This is the right side of a folding warning triangle. It carries a reflector, tensions a cloth and locks to the left side at the top. Dimensions are from its lower pivot axis and its rear face.

- **Pivot:** 5 mm rivet with a 9.5 mm head, underside 5.5 mm forward.
- **Left side's head:** centred at 405 mm, 34 mm wide, its rear face 4.8 mm forward there and tilted 4.5° about the triangle's base, further forward toward the top. It has a conical spigot, 9 mm at the base, 2.5 mm long, 19° per side. A split stud, with 6.3 mm barbs on a 5.2 mm shank, catches 5.5 mm behind that face. It may arrive 3 mm off centre.
- **Cloth:** 0.5 mm, on the rear, held by a 4 mm rivet at 390 mm, 4 mm inboard.
- **Acrylic lens:** 29 mm wide, 5.5 mm thick, with an 11.4 mm hole at the pivot, ending at 382 mm. Its back must stay dry.
- Folded, it stops along the lower side, whose upper edge is 17 mm above the pivot and whose front is 3.8 mm behind this part.
- 11.5 N along its length.
- 300,000 a year, from tools without moving cores.

ABS welds to the acrylic lens and moulds in a two-plate tool, so the arm is a 34 × 7 mm tray with a 1.5 mm floor and an 11 mm boss that locates the lens at the pivot.

The top end does the aligning. It steps down from 7 mm to a face that slopes with the left side's head, about 2 mm high at the inner edge and 4.8 mm at the socket, and the step brings that head into line. A conical socket with a 9.3 mm mouth then catches a stud up to 3 mm aside and seats the spigot, which takes the shear. At its bottom a 45° chamfer closes the prongs into a 5.4 mm hole, and they spring out behind a lip about 1 mm thick. A small pad on the rear gives the lip its depth.

A 6 mm tab near the top lands on the lower side's upper edge and ends the folding.

The model, in FreeCAD:

```python
"""Right arm. Its tail is stepped, and lines the left arm's head up. The socket's cone centres the stud, and a chamfer closes its prongs."""

import FreeCAD as App
import Part
from FreeCAD import Vector
from math import cos, radians, sin, tan

SIDE = 405  # between the pivots, equilateral
PIVOT_Z = 105
DRAFT = 1
ARM_W, ARM_T, RIM, END_WALL, LAP_PLAY = 34, 7, 2.3, 1.8, 0.2
FLOOR = 1.5
HOLE = 5.4
BOSS_D, SEAT = 11, 5.5
TAIL_END, TAIL_R = 12.5, 6  # the tail ends behind the left arm, this far from (SIDE, 0)
WEB = 3
TIE_X, TIE_Y, TIE_HOLE = SIDE - 15, 4, 4.2  # for the cloth's rivet
POCKET_END = SIDE - (ARM_W / 2 + LAP_PLAY + END_WALL) / sin(radians(60))  # just short of the next arm's edge
LEFT_GAP = 2  # the left arm swings this far behind the steel bar that carries the sides
SPIGOT_D = 9
CONE = 19
RIGHT_GAP, LEAN = 3.8, 4.5  # it folds in front of the bottom arm; its pivot leans back, so it rises behind the left arm
SOCKET_D, THROAT_D, CATCH, STEP_LEAD = SPIGOT_D + 0.3, 6.5, 5.5, 10  # it catches a stud that is 3 aside
TAB_X, TAB_Y, TAB_L, TAB_T, TAB_H = 380, -13, 16, 2, 6  # folded, it lands on the bottom arm
PAD, PAD_D, TIE_PAD = 1.5, 14, 10  # the bottom arm's stand-off from the steel bar; widths of the socket's boss and of the pad behind it
LENS_PLAY = 0.2
LENS_R = 2
BAR_T = 1.5
STACK = SEAT + PAD + BAR_T + WEB  # from a corner rivet's head to its washers
RISE = STACK - SEAT - WEB / 2  # from the middle of the bottom arm's web to the face that the right arm turns on
LEANING = App.Placement(Vector(SIDE, 0, ARM_T + RIGHT_GAP - RISE), Vector(1, 0, 0), -LEAN)
BOTTOM = App.Placement(Vector(-SIDE / 2, -BAR_T / 2 - PAD, PIVOT_Z), Vector(1, 0, 0), 90)
RIGHT = BOTTOM * LEANING * App.Placement(Vector(0, 0, RISE), Vector(0, 0, 1), 120)
LEFT = (
    App.Placement(Vector(-SIDE / 2, BAR_T / 2 + LEFT_GAP + ARM_T, PIVOT_Z), Vector(1, 0, 0), 90)
    * App.Placement(Vector(0, 0, 0), Vector(0, 0, 1), 240)
    * App.Placement(Vector(-SIDE, 0, 0), App.Rotation())
)
APEX = RIGHT.inverse() * LEFT  # the left arm's head, on the right arm's tail


def at_apex(shape):
    shape.Placement = APEX * shape.Placement
    return shape


def cut_at(x, offset, y, angle=30):
    """The point at y on a line across the arm, offset from (x, 0); at 30 degrees it is parallel to the next arm."""
    a = radians(angle)
    return Vector(x + (offset - y * sin(a)) / cos(a), y, 0)


def rounded(points, radius):
    """The arcs, each as three points, that round the corners between the first and the last point."""
    arcs = []
    for before, corner, after in zip(points, points[1:], points[2:]):
        back = (before - corner).normalize()
        ahead = (after - corner).normalize()
        half = back.getAngle(ahead) / 2
        reach = radius / tan(half)
        middle = corner + (back + ahead).normalize() * (radius / sin(half) - radius)
        arcs.append([corner + back * reach, middle, corner + ahead * reach])
    return arcs


def outline(*corners):
    """A closed wire; each corner is a single point, or the three points of an arc."""
    edges = []
    for corner, following in zip(corners, corners[1:] + corners[:1]):
        if len(corner) == 3:
            edges.append(Part.Arc(*corner).toShape())
        edges.append(Part.LineSegment(corner[-1], following[0]).toShape())
    return Part.Wire(edges)


def rectangle(x, y, length, width):
    """The corners of a rectangle about (x, y)."""
    a, b = length / 2, width / 2
    return [Vector(x - a, y - b, 0), Vector(x + a, y - b, 0), Vector(x + a, y + b, 0), Vector(x - a, y + b, 0)]


def strip(width, corners, radius):
    """An outline that is round about the head and cut off on the slant at its other end."""
    r = width / 2
    start, end = Vector(0, -r, 0), Vector(0, r, 0)
    return outline([end, Vector(-r, 0, 0), start], *rounded([start, *corners, end], radius))


def tail_corners(grow=0):
    y, end = ARM_W / 2 + grow, TAIL_END + grow
    return [
        cut_at(SIDE, end, -y, -60),
        cut_at(SIDE, end, end * (sin(radians(30)) - cos(radians(30)))),
        cut_at(SIDE, end, y),
    ]


def drafted(section, foot, top, taper=DRAFT):
    """A block that narrows from foot to top; section(grow) draws its outline, grown by that much."""
    inset = abs(top - foot) * tan(radians(taper))
    wires = [section(0).translated(Vector(0, 0, foot)), section(-inset).translated(Vector(0, 0, top))]
    return Part.makeLoft(wires, True, True)


def sunk(section, depth):
    """A drafted block that reaches down from the arm's open face."""
    return drafted(section, ARM_T, ARM_T - depth)


def post(x, y, d, foot, top, taper=DRAFT):
    """A drafted round, d across at its foot; top may lie below foot."""
    h = abs(top - foot)
    direction = Vector(0, 0, 1 if top > foot else -1)
    return Part.makeCone(d / 2, d / 2 - h * tan(radians(taper)), h, Vector(x, y, foot), direction)


def fillet_at(shape, z, radius):
    """The shape, with all its edges at height z rounded."""
    edges = [e for e in shape.Edges if all(abs(v.Z - z) < 1e-4 for v in e.Vertexes)]
    return shape.makeFillet(radius, edges)


def tray():
    def body(grow):
        return strip(ARM_W + 2 * grow, tail_corners(grow), TAIL_R + grow)

    arm = sunk(body, ARM_T)
    arm = fillet_at(arm, 0, 1)
    arm = fillet_at(arm, ARM_T, 0.5)

    # the lens pocket, and the cored tail behind a cross wall
    def lens(grow):
        y = ARM_W / 2 - RIM + grow
        corners = [cut_at(POCKET_END, grow, -y), cut_at(POCKET_END, grow, y)]
        return strip(2 * y, corners, LENS_R + LENS_PLAY + grow)

    def core(grow):
        y = ARM_W / 2 - RIM + grow
        first, last = cut_at(POCKET_END, RIM - grow, -y), cut_at(POCKET_END, RIM - grow, y)
        corners = rounded([first, *tail_corners(grow - RIM), last], TAIL_R - RIM + grow)
        return outline([first], *corners, [last])

    for section in (lens, core):
        arm = arm.cut(fillet_at(sunk(section, ARM_T - FLOOR), FLOOR, 0.3))

    # ties the tail's boss to the rim
    def tie(grow):
        return outline(*([c] for c in rectangle(SIDE, 1, RIM + 2 * grow, ARM_W - 6 + 2 * grow)))

    return (
        arm.fuse(drafted(tie, FLOOR, SEAT, DRAFT / 2))
        .fuse(post(0, 0, BOSS_D, FLOOR, SEAT))
        .cut(Part.makeCylinder(HOLE / 2, ARM_T))
    )


def tip_step():
    """The room that the left arm's head takes in the right arm's tail."""
    x, y = -SIDE / 2, ARM_W / 2 + LAP_PLAY
    profile = Part.makePolygon([
        Vector(x, y - SIDE, 0),
        Vector(x, y, 0),
        Vector(x, y + ARM_W * tan(radians(STEP_LEAD)), ARM_W),
        Vector(x, y - SIDE, ARM_W),
        Vector(x, y - SIDE, 0),
    ])
    return at_apex(Part.Face(profile).extrude(Vector(SIDE, 0, 0)))


def tab_outline(grow):
    corners = rectangle(TAB_X, TAB_Y, TAB_L + 2 * grow, TAB_T + 2 * grow)
    return outline(*rounded([corners[-1], *corners, corners[0]], 0.5 + grow))


depth, chamfer_h = (SOCKET_D - THROAT_D) / 2 / tan(radians(CONE)), (THROAT_D - HOLE) / 2 - 0.1
profile = Part.makePolygon([
    Vector(0, 0, 0),
    Vector(0, 0, -CATCH),
    Vector(HOLE / 2, 0, -CATCH),
    Vector(THROAT_D / 2 - chamfer_h, 0, -depth - chamfer_h),
    Vector(THROAT_D / 2, 0, -depth),
    Vector(SOCKET_D / 2, 0, 0),
    Vector(0, 0, 0),
])
socket = Part.Face(profile).revolve(Vector(0, 0, 0), Vector(0, 0, 1), 360)
tab = drafted(tab_outline, 0, -TAB_H)
arm = (
    tray()
    .fuse(post(SIDE, 0, PAD_D, FLOOR, ARM_T))
    .fuse(at_apex(post(0, 0, TIE_PAD, 2 - CATCH, -CATCH, LEAN + DRAFT)))
    .cut(tip_step())
    .cut(at_apex(socket))
    .cut(Part.makeCylinder(TIE_HOLE / 2, ARM_T, Vector(TIE_X, TIE_Y, 0)))
    .fuse(tab)
)

result = arm.removeSplitter()
Part.show(result)
```
